Design the body of the magnet that lifts a pump's 12 kg spinning shaft; it also houses the bearings that catch the shaft without current. Heights count up from its pole face.

- Steel disc, 80 mm across, 0.4 mm below the face, 0.6 mm once the shaft has landed. A spacer, 82 to 88 mm across, presses there with up to 26 kN.
- Coil: 180 turns, 1.4 A steady, 2 A to lift off, 48.4 to 69.6 mm across, 10 mm high; leads leave upward at 45°.
- Two bearings 20 × 32 × 7 mm, widths held to 0.01 mm, from 3 to 17 mm; outer rings 1.8 mm thick. A retainer, 50 × 2 mm, clamps them with four M3 screws on a 41 mm circle.
- Sleeve, 106 to 112 mm across, seated at 22 mm; a shaft nut spins from 23 mm.
- Column bore 112 mm. Fixed leads need 9 mm ways at 47.5 mm radius, at 45, 225 and 315°, and the yoke must slide out past them. A 4 mm rod at 45 mm radius, 135°, ends at 15 mm.

Nitrogen, sometimes chlorine. 500 yearly.

The lift decides the poles. With 180 turns at 1.4 A across two 0.4 mm gaps the field is 0.40 T. The coil groove, 48 to 70 mm across and 11 mm deep, leaves 1,150 mm² of pole inside it and 1,180 mm² outside, up to the disc's edge. Together they pull 145 N against 118 N of weight. Across the 0.6 mm gaps of a landed shaft 1.4 A pull only 64 N; 2 A pull 132 N and lift it off.

The current is steady and the poles are full rings, so the spinning disc meets an almost constant field. Solid mild steel therefore serves, turned in one piece with the bearing seat.

That seat is 13.9 mm deep for 14 mm of bearings. They stand 0.1 mm proud, so the retainer grips them before it meets the yoke. A 29 mm hole in the 3 mm lip below keeps the lip on the outer rings only. The recess above sinks retainer and screw heads under the shaft nut.

The lead ways are milled open to the rim, as closed holes would trap the yoke on the leads. Nickel plating resists the exhaust.

The part in OpenSCAD (millimetres):

```openscad
// Upper yoke, pole face down. The brief counts heights from that face, which lies at z = 78 here.

$fn = 192;
eps = 0.01;

FOOT_R = 70;
CORE_R = 56;
WIREWAY_R = 47.5;
WIREWAY_D = 9;
BEARING_WAY = 45;
SIGNAL_WAY = 225;
MOTOR_WAY = 315;
WIREWAYS = [BEARING_WAY, SIGNAL_WAY, MOTOR_WAY];  // angles: each kind of lead has its own
KEY_AT = [45, 135];  // radius, angle
KEY_D = 4;
KEY_Z = 93;
YOKE_Z = 100;
LOWER_TOUCH = [10, 16, 7];
TOUCH_Z = 81;
NIP = 0.1;
LOWER_LIP_R = 14.5;
TOUCH_TOP_Z = TOUCH_Z + 2 * LOWER_TOUCH[2];
UPPER_POLE_Z = 78;
AXIAL_COIL_R = [24, 35];
AXIAL_GROOVE_H = 11;

FIT_R = CORE_R - 0.03;  // of all that slides into the column
RETAINER_Z = TOUCH_TOP_Z - NIP;
RETAINER_R = 26;
CHAMFER = 0.3;
LEAD_AT = [31, BEARING_WAY];  // radius, angle

// Half section about z: (r, z)
UPPER_YOKE = [
    [LOWER_LIP_R, UPPER_POLE_Z],
    [FIT_R - CHAMFER, UPPER_POLE_Z],
    [FIT_R, UPPER_POLE_Z + CHAMFER],
    [FIT_R, YOKE_Z - CHAMFER],
    [FIT_R - CHAMFER, YOKE_Z],
    [RETAINER_R + CHAMFER, YOKE_Z],
    [RETAINER_R, YOKE_Z - CHAMFER],
    [RETAINER_R, RETAINER_Z],
    [LOWER_TOUCH[1] + CHAMFER, RETAINER_Z],
    [LOWER_TOUCH[1], RETAINER_Z - CHAMFER],
    [LOWER_TOUCH[1], TOUCH_Z],
    [LOWER_LIP_R, TOUCH_Z]
];

module polar(r, angle, z = 0) {
    rotate([0, 0, angle]) translate([r, 0, z]) children();
}

// Drilled hole, down from the origin, with a 118 degree tip
module plain(d, depth) {
    rotate_extrude()
        polygon([[0, eps], [d / 2, eps], [d / 2, -depth],
                 [0, -depth - d / 2 / tan(59)]]);
}

// Threads stand at their major diameter
module tapped(size, length, pitch) {
    plain(size - pitch, length + 3 * pitch);
    translate([0, 0, -length]) cylinder(d = size, h = length + eps);
}

module cut_ring(inner, outer, z, height) {
    translate([0, 0, z - eps])
        difference() {
            cylinder(r = outer, h = height + eps);
            translate([0, 0, -eps]) cylinder(r = inner, h = height + 3 * eps);
        }
}

module wireway() {
    translate([0, 0, -eps])
        linear_extrude(YOKE_Z + 2 * eps)
            hull()
                for (r = [WIREWAY_R, FOOT_R])
                    translate([r, 0]) circle(d = WIREWAY_D);
}

difference() {
    rotate_extrude() polygon(UPPER_YOKE);

    cut_ring(AXIAL_COIL_R[0], AXIAL_COIL_R[1], UPPER_POLE_Z, AXIAL_GROOVE_H);

    for (a = WIREWAYS)
        rotate([0, 0, a]) wireway();

    // key
    polar(KEY_AT[0], KEY_AT[1], YOKE_Z) plain(KEY_D + 0.5, YOKE_Z - KEY_Z + 2);

    // coil lead
    polar(LEAD_AT[0], LEAD_AT[1], YOKE_Z) plain(6, 12);

    // lower retainer taps
    for (a = [0 : 90 : 270])
        polar(20.5, a, RETAINER_Z) tapped(3, 7, 0.5);
}
```
